- Closes the rod end of an air cylinder, guides and seals the rod, admits air and carries the mounting. 20,000 a year.
- Datum: the mounting shoulder, z = 0; plus is into the tube.
- Tube: stainless, 32 mm bore, 0.85 mm wall, its end at z = 16.1. It must be held and sealed without screws or gasket.
- Flange: 4 mm thick, 26.2 mm bore, on the shoulder. An M26 x 1.5 nut, 8 mm long, clamps it.
- Rod: 12 mm. Bushing 12 x 14 x 8 from z = -4 to 4.
- Rod seal: 18 mm outside, 4 mm long, renewable from the front. It is kept in by a 20.8 x 1 mm washer and a DIN 472 21 x 1 ring.
- Air fitting: R 1/8, radial at z = 8, enters up to 7.4 mm.
- A bumper strikes at z = 22, between 22 and 29.4 mm diameter, with about 3.3 kN.
- 1.5 MPa proof, -10 to 70 °C.

With no screws or gasket allowed, the cover itself must grip the tube. It has a 32.08 mm spigot that presses into the bore, a channel 1 mm deep for the tube's rolled end, and a 1.1 mm fin that is rolled over it as a lip. That calls for a ductile alloy: 6061-T4, turned in two chuckings, then milled and anodised.

Four flats, 34.5 mm across, take a spanner and the port. A 16 mm air room starts at z = 3, so the port has a (34.5 - 16) / 2 = 9.25 mm wall. It is tapped right through, and a fitting that enters 7.4 mm cannot bottom.

The bushing's seat ends at z = 3, just short of the port. Ahead of it a 1 mm land separates it from the seal's 18 x 4.4 mm counterbore. The bore then steps to 21 mm for washer and ring, so the seal comes out forwards.

The model, in FreeCAD:

```python
"""Front cover."""

import math
import FreeCAD as App
import Part
from FreeCAD import Vector

BORE = 32
EDGE = 0.3
LEAD_IN = 0.5
TUBE_D = 33.7
TUBE_WALL = (TUBE_D - BORE) / 2
COVER_D = 37.5
COVER_FLATS = 34.5  # four flats
COVER_L = 15
NOSE_D = 26  # M26 x 1.5, ISO 261, with a 26 h8 pilot at its root
NOSE_L = 13
NOSE_CHAMFER = 1
SPIGOT_D = BORE + 0.08  # h8, pressed into the tube, whose stretched wall stays tight on it also in the cold
SPIGOT_Z = COVER_L + 7
ROOM_D = 16  # air room under the port
ROOM_Z = 3  # the whole port opens into the room
FIN_T = 1.1
CHANNEL_DEPTH = 1  # with a flank at 45 degrees
CHANNEL_W = 1.9
CHANNEL_D = BORE - 2 * CHANNEL_DEPTH
TUBE_SEAT_Z = COVER_L + FIN_T
NECK_D = TUBE_D - 2 * CHANNEL_DEPTH
NECK_L = CHANNEL_W - TUBE_WALL * math.tan(math.radians(45 / 2))
COLLAR_D = 34.3
COLLAR_L = 1.4
COLLAR_BLEND_R = 1.2  # left by the roller
LIP_D = 33.4
LIP_SLOPE_L = 0.7
LIP_END_Z = COVER_L + 3.3
PORT_D = 9.728
PORT_Z = 8
PORT_MOUTH_D = 10.4
RING_BORE_D = 21  # bore and groove to DIN 472, 21 x 1
RING_GROOVE_D = 22
RING_GROOVE_W = 1.1
RING_Z = -NOSE_L + 1.5
RETAINER_T = 1
RETAINER_Z = RING_Z + RING_GROOVE_W
ROD_CLEAR_D = 12.5
SEAL_SEAT_D = 18
SEAL_SEAT_L = 4.4
SEAL_SEAT_Z = RETAINER_Z + RETAINER_T
LAND_L = 1
BUSHING_D = 14  # seat H7
BUSHING_Z = SEAL_SEAT_Z + SEAL_SEAT_L + LAND_L


def half_section(*corners):
    """The half section of a round piece about z, from its corners as (diameter, z)."""
    points = [Vector(d / 2, 0, z) for d, z in corners]
    return Part.Face(Part.makePolygon(points + points[:1]))


def band(inner_d, outer_d, z, width):
    """The half section of a plain ring or groove."""
    return half_section((inner_d, z), (outer_d, z), (outer_d, z + width), (inner_d, z + width))


def turned(section):
    """The round piece of a half section."""
    return section.revolve(Vector(0, 0, 0), Vector(0, 0, 1), 360)


def cylinder(d, z, length):
    """A cylinder about z, standing at height z."""
    return Part.makeCylinder(d / 2, length, Vector(0, 0, z))


def rim(shape, d, z):
    """The round edges of diameter d at height z."""
    return [e for e in shape.Edges if isinstance(e.Curve, Part.Circle)
            and abs(2 * e.Curve.Radius - d) < 1e-3 and abs(e.Curve.Center.z - z) < 1e-3]


def cover_body(rolled):
    """The cover without the bores for the rod, its bushing and its seal. Until it is rolled, the lip stands up as a fin."""
    flank_z = TUBE_SEAT_Z + CHANNEL_W
    neck_z = TUBE_SEAT_Z + NECK_L
    lip_tip_d = NECK_D + 2 * (LIP_END_Z - neck_z)

    # Body with four spanner flats
    cover = cylinder(COVER_D, 0, COVER_L)
    cover = cover.makeChamfer(LEAD_IN, rim(cover, COVER_D, 0))
    cover = cover.common(Part.makeBox(COVER_FLATS, COVER_FLATS, COVER_L, Vector(-COVER_FLATS / 2, -COVER_FLATS / 2, 0)))

    # Threaded nose
    cover = cover.fuse(cylinder(NOSE_D, -NOSE_L, NOSE_L)).removeSplitter()
    cover = cover.makeChamfer(NOSE_CHAMFER, rim(cover, NOSE_D, -NOSE_L))

    # Spigot with the crimp's channel
    spigot = turned(half_section((0, COVER_L), (CHANNEL_D, COVER_L), (CHANNEL_D, flank_z), (SPIGOT_D, flank_z + CHANNEL_DEPTH),
                                 (SPIGOT_D, SPIGOT_Z), (0, SPIGOT_Z)))
    cover = cover.fuse(spigot).removeSplitter()
    cover = cover.makeChamfer(LEAD_IN, rim(cover, SPIGOT_D, SPIGOT_Z))

    # Lip
    if rolled:
        lip = turned(half_section((CHANNEL_D, COVER_L), (COLLAR_D, COVER_L), (COLLAR_D, COVER_L + COLLAR_L),
                                  (LIP_D, COVER_L + COLLAR_L + LIP_SLOPE_L), (LIP_D, LIP_END_Z - (LIP_D - lip_tip_d) / 2),
                                  (lip_tip_d, LIP_END_Z), (NECK_D, neck_z), (NECK_D, TUBE_SEAT_Z), (CHANNEL_D, TUBE_SEAT_Z)))
        cover = cover.fuse(lip).removeSplitter()
        cover = cover.makeFillet(COLLAR_BLEND_R, rim(cover, COLLAR_D, COVER_L + COLLAR_L)
                                 + rim(cover, LIP_D, COVER_L + COLLAR_L + LIP_SLOPE_L))
    else:
        cover = cover.fuse(turned(band(CHANNEL_D, COVER_D, COVER_L, FIN_T))).removeSplitter()

    # Air room
    cover = cover.cut(cylinder(ROOM_D, ROOM_Z, SPIGOT_Z - ROOM_Z))
    cover = cover.makeChamfer(LEAD_IN, rim(cover, ROOM_D, SPIGOT_Z))

    # Port, tapped through into the air room
    mouth = Vector(COVER_FLATS / 2, 0, PORT_Z)
    inward = Vector(-1, 0, 0)
    port = Part.makeCylinder(PORT_D / 2, COVER_FLATS / 2, mouth, inward)
    countersink = Part.makeCone(PORT_MOUTH_D / 2, PORT_D / 2, (PORT_MOUTH_D - PORT_D) / 2, mouth, inward)
    return cover.cut(port).cut(countersink)


rolled = True

cover = cover_body(rolled)

# Rod passage, and the bushing's seat from inside
cover = cover.cut(cylinder(ROD_CLEAR_D, -NOSE_L, NOSE_L + SPIGOT_Z))
cover = cover.cut(cylinder(BUSHING_D, BUSHING_Z, ROOM_Z - BUSHING_Z))

# Seats of the rod seal and its retainer, open to the front, and the retaining ring's groove
cover = cover.cut(cylinder(SEAL_SEAT_D, SEAL_SEAT_Z, SEAL_SEAT_L))
cover = cover.cut(cylinder(RING_BORE_D, -NOSE_L, NOSE_L + SEAL_SEAT_Z))
cover = cover.cut(turned(band(RING_BORE_D, RING_GROOVE_D, RING_Z, RING_GROOVE_W))).removeSplitter()
cover = cover.makeChamfer(LEAD_IN, rim(cover, BUSHING_D, ROOM_Z) + rim(cover, SEAL_SEAT_D, SEAL_SEAT_Z))
cover = cover.makeChamfer(EDGE, rim(cover, RING_BORE_D, -NOSE_L))

result = cover
Part.show(result)
```
